- Spreads a stool's load from a welded bracket into a plywood seat board, and carries the height lever.
- Datum: column axis at the board's underside; x to the back, y to the lever, z up.
- Board: M6 nuts at (75, ±75) and (−75, ±72). Air holes of 20 mm at (0, ±78) stay open.
- Bracket below: two walls 2.5 mm thick, centred on y = ±24.75, 130 mm long, welded on. Two tabs, 8 × 2.5 mm, at (±26, −24.75) locate it. Its ends can be cut to suit.
- Lever: 8 mm rod along y on a 4 mm pin at y = 38, z = −11.5. Its top must rest against a stop at the axis, at z = −7.5.
- Load: 1110 N with 167 Nm of tilt; about 0.7 kN on the pin.
- 50,000 a year, painted.

Tilt puts 167/0.15 = 1113 N on a pair of bolts, 557 N each, and each bolt sits about 49 mm outside the bracket's wall. A flat strip 40 mm wide in 2.5 mm sheet would see 557 × 49/41.7 = 655 MPa. Thicker sheet adds weight everywhere, so I press two ribs, 7.5 mm deep, across the plate at x = ±58, beside the bolt rows.

The material is S355 strip, and a progressive die makes everything in one pass:

- two ears, 9 mm apart, bent down from the plate and pierced 4.2 mm for the pin;
- a dimple 5 mm deep at the centre, the lever's stop;
- two slots with 0.2 mm of play round the bracket's tabs.

The sides draw in to about 67 mm from the centre, which clears the air holes. Bolt holes are 6.6 mm. Turned back to front, they miss the nuts by 3 mm, so the plate fits only one way.

The part in CadQuery (millimetres):

```python
"""Seat plate."""

import cadquery as cq
from math import cos, radians, sin

PLATE_W, PLATE_WAISTS, BOLT_HOLE = 178, (158, 124), 6.6
BOLT_PITCH, FRONT_BOLT_PITCH = 150, 144  # 4 x M6, closer in front so that the plate fits one way only
PLATE_T, BEND_R, BEND_K = 2.5, 2, 0.38
RIB_X, RIB_L, RIB_W, RIB_R, RIB_H = 58, 126, 12, 4, 7.5
EAR_GAP, EAR_W, EAR_H, EAR_SLOT, STOP_D = 9, 14, 15.5, 3, 6
BRACKET_W = 52
TAB_X = 26
TAB_W = 8
TAB_PLAY = 0.2
LEVER_D = 8
LEVER_GAP = 5
PIVOT_Y = 38
PIVOT_HOLE = 4.2
LEVER_Z = -PLATE_T - LEVER_GAP - LEVER_D / 2


def polar(r, angle):
    return r * cos(radians(angle)), r * sin(radians(angle))


BOLTS = [(end * BOLT_PITCH / 2, side * pitch / 2) for end, pitch in ((1, BOLT_PITCH), (-1, FRONT_BOLT_PITCH)) for side in (1, -1)]
BEND_ALLOWANCE = radians(90) * (BEND_R + BEND_K * PLATE_T)
EAR_FLAT = EAR_H - BEND_R + BEND_ALLOWANCE  # an ear's length before it is bent
EAR_ROOT = EAR_GAP / 2 - BEND_R
TAB_SLOTS = [(side * TAB_X, (PLATE_T - BRACKET_W) / 2) for side in (1, -1)]
PLATE_CORNERS = [polar(r, 90 * k + turn) for k in range(4) for r, turn in ((PLATE_WAISTS[k % 2] / 2, 0), (PLATE_W / 2 ** 0.5, 45))]


def ear_block(out):
    return (
        cq.Workplane("XY", origin=(0, PIVOT_Y, -PLATE_T - EAR_H))
        .box(EAR_GAP + 2 * out, EAR_W, EAR_H + out, centered=(True, True, False))
        .edges("|Y and >Z")
        .fillet(BEND_R + out)
    )


plate = (
    cq.Workplane("XY")
    .polyline(PLATE_CORNERS)
    .close()
    .extrude(-PLATE_T)
    .edges("|Z exc (<X or >X)")
    .fillet(120)
    .edges("|Z and (<X or >X)")
    .fillet(10)
    .pushPoints(BOLTS)
    .hole(BOLT_HOLE)
    .pushPoints([(side * (EAR_ROOT + (EAR_FLAT + EAR_SLOT) / 2), PIVOT_Y) for side in (1, -1)])
    .rect(EAR_FLAT + EAR_SLOT, EAR_W + 2 * EAR_SLOT)
    .cutBlind(-PLATE_T)
    .pushPoints(TAB_SLOTS)
    .rect(TAB_W + 2 * TAB_PLAY, PLATE_T + 2 * TAB_PLAY)
    .cutBlind(-PLATE_T)
)

ears = ear_block(PLATE_T).cut(ear_block(0))
pivot = (
    cq.Workplane("YZ")
    .center(PIVOT_Y, LEVER_Z)
    .circle(PIVOT_HOLE / 2)
    .extrude(EAR_GAP, both=True)
)

# two ribs, and a dimple as the lever's rest stop
rib = (
    cq.Workplane("XY", origin=(0, 0, -RIB_H))
    .placeSketch(cq.Sketch().rect(RIB_W, RIB_L).vertices().fillet(RIB_R))
    .extrude(RIB_H, taper=-45)
)
stop = cq.Solid.makeCone(STOP_D / 2, STOP_D / 2 + LEVER_GAP, LEVER_GAP, pnt=cq.Vector(0, 0, -LEVER_GAP))
pressing = rib.translate((RIB_X, 0, 0)).union(rib.translate((-RIB_X, 0, 0))).union(stop)

result = (
    plate.union(ears)
    .cut(pivot)
    .union(pressing.translate((0, 0, -PLATE_T)))
    .cut(pressing)
)
```
